This is the outer half of a finger hinge in a prosthetic hand; 220 a year.

Origin on the 3 mm axle: y along it, x along the link, z toward the palm.
- Link: a bar 6 (y) × 4 mm with 0.8 mm edge radii. It ends at x = 4.2 and takes a 1 mm pin along y at x = 5.9.
- Bushes: two, 4.0 mm outside, with inner flanges 5.2 × 0.3.
- Partner: 3.95 mm wide, between the flanges. It folds 90° toward the palm. Straight, its heel reaches x = 3.5 with its top at z = 1.6 and must stop there, at 640 N. The heel swings at 3.9 mm radius. On the palm's side its eye is round, at 2.4 mm radius; 3.35 mm from the axle it widens to 8 mm.
- Bellows: 12 mm across, axis at z = -9.2, pushing along +x with up to 168 N. Its end plate, bevelled round the back by 0.5 mm radially and 0.3 mm along x, seats at x = 7.3, with a key 5.4 (z) × 4.2 × 1.9 and an M3 port. It must lift out toward -z.

An elastic band is drawn over the joint. Sweat gets everywhere.

The bellows leaves 9.2 − 6 = 3.2 mm behind the axle, so the knuckle has a radius of 2.85 mm. That still leaves 0.8 mm of wall round the bush seats. Partner and flanges add up to 4.55 mm; the slot is 4.6 mm and the fork 8 mm wide, with 1.7 mm cheeks.

The stop is a ledge 1.7 mm thick across the slot, its underside at z = 1.6. The heel overlaps it by 1.05 mm: 640 / (1.05 × 3.95) = 154 MPa. Below it, a pocket lets the heel swing.

A 2 mm bracket takes the bellows' thrust. At the foot of its 1.05 mm fillet it sees 168 × 5.3 / 4.8 = 185 MPa. 7075-T6 bears this with a factor of 2.7. The fork is milled from bar and anodised against sweat.

The bracket's slot is 4.3 mm wide and open to the back, so the key slides out. Outer edges are bevelled by 0.8 mm for the band.

CAD program (build123d, mm):

```python
"""Hinge fork. Its two bushes stand 6 apart: the thumb's pinch, 0.9 N m across its base, bears on them with 25 MPa."""

import math
from build123d import *

LEVER = 9.2  # from the axle to the bellows' axis
BELLOWS_L = 11.2
FITTING_T = 1.7
KEY_W = 4.2
KEY_L = 5.4
KEY_PLAY = 0.1
KNUCKLE_R, HINGE_W, HINGE_TOP, NOSE_PLAY = 2.85, 8, 3.3, 0.05  # slim, so that the bellows lies close on the hinge
STOP_Z = 1.6
HEEL_L = 3.5
SLOT_W = 4.6
SLOT_END = 4.6
SLOT_R = 1.25
EYE_R, HEEL_ANGLE = 2.4, 35  # round the tongue's eye, and down from it to the heel
LEDGE_AT, TONGUE_END = EYE_R + NOSE_PLAY, HINGE_TOP + NOSE_PLAY
EYE_SLOPE, HEEL_R, RAMP_AT, RAMP_ANGLE, BLEND = 7.5, 3, 3.9, 60, 1.7  # the tongue's back, and the step up to its socket
AXLE_SEAT = 2.99
BUSH_SEAT = 4.03
BRACKET_T, BRACKET_END, BRACKET_FILLET = 2, 11.9, 1.05  # 100 MPa at the root at 8 bar, 190 at 15
HALF_BEVEL = 0.8  # on the edges that the band is drawn over
SHOULDER = BELLOWS_L / 2 + FITTING_T
HALF_END = SHOULDER + BRACKET_T
SLOT_FLOOR, SLOT_CORNER = (KEY_L + KEY_PLAY) / 2 - LEVER, 1.59  # of the bracket's slot
BONE_W, BONE_H, BONE_EDGE, LEAD_IN = 6, 4, 0.8, 0.3  # drawn flat bar with round edges
SEAT, ROOF_END, ROOF_R, SOCKET_PLAY = 4.2, 6, 0.8, 0.08  # a bar bottoms at SEAT; the socket's mouth slopes from ROOF_END down to the bracket
PIN_D = 1
PIN_AT = 5.9
CUT = Mode.SUBTRACT


def tan(angle):
    return math.tan(math.radians(angle))


def rounded_polygon(corners):
    """An outline through (x, y, radius) corners."""
    with BuildSketch() as outline:
        with BuildLine():
            Polyline(*[corner[:2] for corner in corners], close=True)
        make_face()
        for x, y, radius in corners:
            if radius:
                fillet(outline.vertices().sort_by_distance((x, y, 0))[0], radius)
    return outline.sketch


def half_profile(fork, root=BRACKET_FILLET):
    """Side view of a hinge half: its bracket, its nose round the axle, and the sloping mouth of its socket."""
    if fork:
        nose = [(-KNUCKLE_R, -KNUCKLE_R, KNUCKLE_R), (-KNUCKLE_R, HINGE_TOP, KNUCKLE_R)]
    else:
        brow = -EYE_R * tan(HEEL_ANGLE / 2)
        nose = [(TONGUE_END, -KNUCKLE_R, 0), (-HEEL_L, (TONGUE_END + HEEL_L) * tan(EYE_SLOPE) - KNUCKLE_R, HEEL_R), (-HEEL_L, STOP_Z, 0),
                (brow - (EYE_R - STOP_Z) / tan(HEEL_ANGLE), STOP_Z, BLEND), (brow, EYE_R, EYE_R),
                (RAMP_AT, EYE_R, BLEND), (RAMP_AT + (HINGE_TOP - EYE_R) / tan(RAMP_ANGLE), HINGE_TOP, 0)]
    return rounded_polygon([(HALF_END, -KNUCKLE_R, 0), (HALF_END, -BRACKET_END, 0), (SHOULDER, -BRACKET_END, 0), (SHOULDER, -KNUCKLE_R, root), *nose, (ROOF_END, HINGE_TOP, ROOF_R)])


def key_slot():
    """The bracket is open to the back. Slacken its two ports, and a bellows lifts out with them and their hose."""
    with BuildSketch() as slot, Locations((0, SLOT_FLOOR)):
        RectangleRounded(KEY_W + KEY_PLAY, BRACKET_END, SLOT_CORNER, align=(Align.CENTER, Align.MAX))
    return slot.sketch


def heel_pocket():
    """Room under the fork's ledge for the tongue's heel to swing."""
    with BuildSketch() as pocket:
        RectangleRounded(SLOT_END, SLOT_W, SLOT_R, align=(Align.MIN, Align.CENTER))
    return pocket.sketch


def bar_section(play=0):
    with BuildSketch() as section:
        RectangleRounded(BONE_W + play, BONE_H + play, BONE_EDGE + play / 2)
    return section.sketch


def hinge_half(fork):
    """What fork and tongue share. A bar is bonded into the socket with epoxy and pinned. It bears on the socket's floor and roof, 3.4 apart:
    220 N at a grip and 480 when the finger gives way, which is 37 and 80 MPa in the side walls."""
    with BuildPart() as half:
        with BuildSketch(Plane.XZ):
            add(half_profile(fork))
        extrude(amount=HINGE_W / 2, both=True)
        for edge in (Pos(0, 0, HINGE_TOP), Pos(HALF_END, 0, 0) * Rot(0, 90, 0)):
            with Locations([edge * Pos(0, way * HINGE_W / 2, 0) * Rot(45, 0, 0) for way in (1, -1)]):
                Box(3 * BRACKET_END, HALF_BEVEL * math.sqrt(2), HALF_BEVEL * math.sqrt(2), mode=CUT)
        with BuildSketch(Plane.YZ.offset(SEAT)):
            add(bar_section(SOCKET_PLAY))
        extrude(amount=HALF_END, mode=CUT)
        with BuildSketch(Plane.YZ.offset(SHOULDER - LEAD_IN)):
            add(key_slot())
        extrude(amount=BRACKET_T + 2 * LEAD_IN, mode=CUT)
        for x, d in ((0, BUSH_SEAT if fork else AXLE_SEAT), (PIN_AT, PIN_D)):
            with Locations(Pos(x, 0, 0) * Rot(90, 0, 0)):
                Hole(d / 2)
    return half.part


with BuildPart() as fork:
    add(hinge_half(fork=True))
    with Locations((LEDGE_AT, 0, 0)):
        Box(HINGE_W, SLOT_W, HINGE_W, align=(Align.MAX, Align.CENTER, Align.CENTER), mode=CUT)
    with BuildSketch(Plane.XY.offset(STOP_Z)):
        add(heel_pocket())
    extrude(amount=-HINGE_W, mode=CUT)

result = fork.part
```
